Two upright plates, one beyond each end of a plasma cleaner's 10 MHz coil, carry the glass chamber and the coil round it, 2.2 kg together, at up to 60 °C; 600 are needed a year. From the chamber's axis, each holds a 162 mm tube in a 6 mm felt strip squeezed by 1.2, takes three coil combs, whose ends reach from radius 84 to 98 and have M3 threads at radius 92 and 105°, 225° and 345° from the right, and stands against a bracket with M4 threads 45 to either side and 124 below. The base lies 141.5 below the axis, and neighbouring parts leave a radius of 106 round it and a width of 140 underneath.

Each plate rings the coil's axis 14.4 from its last turn. In metal it would be a shorted turn that takes power from the glow, so it is G10, an insulator that stays stiff at 60 °C. Sheet 6 thick is routed to outline and drilled; every feature goes straight through.

The bore is 171.6: the 162 tube plus twice 4.8 of squeezed felt. The felt, not the plate, takes up the glass's variation in size. Outside, the ring has a radius of 101, 5 inside the room allowed, and is 15.2 wide. The M3 holes at radius 92 keep 4.5 of laminate toward the bore.

Below, the ring runs into a pedestal 120 wide, which leaves 12.7 beside each M4 hole. It ends 133 below the axis, 8.5 clear of the base, so the bracket's screws set the height and not a cut edge. Corners are rounded to 5. The load, 11 N a plate, decides nothing.

CAD program (build123d, mm):

```python
"""Chamber support."""

from math import cos, radians, sin
from build123d import *

X, Y, Z = (1, 0, 0), (0, 1, 0), (0, 0, 1)
NX = (-1, 0, 0)
STANDING = (Align.CENTER, Align.CENTER, Align.MIN)
CLEAR = {3: 3.4, 4: 4.5}
FOOT_H = 18
SHEET_T = 1.5
FLOOR_Z = FOOT_H + SHEET_T
AXIS_Z = 161
BORE = 152
GLASS_T = 5
CHAMBER_R = BORE / 2 + GLASS_T
COMB_SCREW_R = 92
COMB_ANGLES = (105, 225, 345)
SUPPORT_T, SUPPORT_R, PEDESTAL_W, PEDESTAL_Z, PEDESTAL_FILLET = 6, 101, 120, 28, 5
PAD_T, PAD_SQUEEZE = 6, 1.2  # soft felt centres a tube that is up to 1.7 over or under size, squeezed 6 to 34%
SUPPORT_BORE = 2 * (CHAMBER_R + PAD_T - PAD_SQUEEZE)
ANGLE_SCREW_U = 45
ANGLE_SCREW_H = 17.5


def polar(r, angle):
    return r * cos(radians(angle)), r * sin(radians(angle))


def at_z(z, spots):
    return [(x, y, z) for x, y in spots]


def place(point, way=Z, across=None):
    """Puts a piece's origin at point, its z along way and its x along across."""
    return Location(Plane(origin=point, z_dir=way, x_dir=across or (Y if way in (X, NX) else X)))


def drill(points, way, d, depth):
    with Locations(*[place(p, way) for p in points]):
        Cylinder(d / 2, depth, align=STANDING, mode=Mode.SUBTRACT)


COMB_SCREWS = [polar(COMB_SCREW_R, a) for a in COMB_ANGLES]
PEDESTAL_SCREWS = [(u * ANGLE_SCREW_U, FLOOR_Z + ANGLE_SCREW_H - AXIS_Z) for u in (-1, 1)]

with BuildPart() as support:
    with BuildSketch() as plate:
        Circle(SUPPORT_R)
        Rectangle(PEDESTAL_W, AXIS_Z - PEDESTAL_Z, align=(Align.CENTER, Align.MAX))
        fillet(plate.vertices().filter_by(lambda v: v.Y < -1), PEDESTAL_FILLET)
        Circle(SUPPORT_BORE / 2, mode=Mode.SUBTRACT)
    extrude(amount=SUPPORT_T)
    drill(at_z(0, COMB_SCREWS), Z, CLEAR[3], SUPPORT_T)
    drill(at_z(0, PEDESTAL_SCREWS), Z, CLEAR[4], SUPPORT_T)

result = support.part
```
